Fuse-base poles stand side by side, and this part lines up two of them and takes the shear between them when the base is handled or pressed on a rail.

- Each pole has four blind bores in each side face: 5.3 mm at the mouth, narrowing by 0.6 degrees a side, 5.3 mm deep. The bores of two poles face each other, and each facing pair takes one pin.
- A rivet's end stands 0.3 mm high on each bore's floor and must not be touched.
- The poles' faces must close fully, without play across the joint.
- It lies near live parts, so it must insulate and be class V-0.
- The poles are pushed together once and never taken apart.
- 800,000 a year.

No play across the joint means a press fit. The pin is 5.38 mm at its middle, 0.08 mm over the bore, and narrows toward both ends by the same 0.6 degrees as the bores. The interference is thus even along its length. That taper is also the draft for a mould that parts at the middle.

Between the two rivet ends there are 10 mm. At 9 mm long, the pin leaves 0.5 mm at each end, so the poles close on their faces and not on the pin.

Unfilled PA6, class V-0, insulates and gives way a little: 0.08 / 5.3 is 1.5%. A bore of 3.2 mm right through leaves an even wall of about 1.1 mm, which cools fast and yields more easily than a solid pin. Chamfers of 0.3 mm start it in the bore.

The part in CadQuery (millimetres):

```python
"""Joining pin."""

import math
import cadquery as cq

DRAFT = 0.6
BOSS_BORE = 5.3
PIN_D, PIN_BORE, PIN_L = BOSS_BORE + 0.08, 3.2, 9  # a press fit

narrowing = PIN_L / 2 * math.tan(math.radians(DRAFT))

# the outside is widest and the bore narrowest at mid-length
pin = (
    cq.Workplane("XZ")
    .polyline([
        (PIN_BORE / 2, -PIN_L / 2),
        (PIN_D / 2 - narrowing, -PIN_L / 2),
        (PIN_D / 2, 0),
        (PIN_D / 2 - narrowing, PIN_L / 2),
        (PIN_BORE / 2, PIN_L / 2),
        (PIN_BORE / 2 - narrowing, 0),
    ])
    .close()
    .revolve(360, (0, 0), (0, 1))
    .faces("|Z")
    .edges(cq.selectors.RadiusNthSelector(-1))
    .chamfer(0.3)
)

result = pin
```
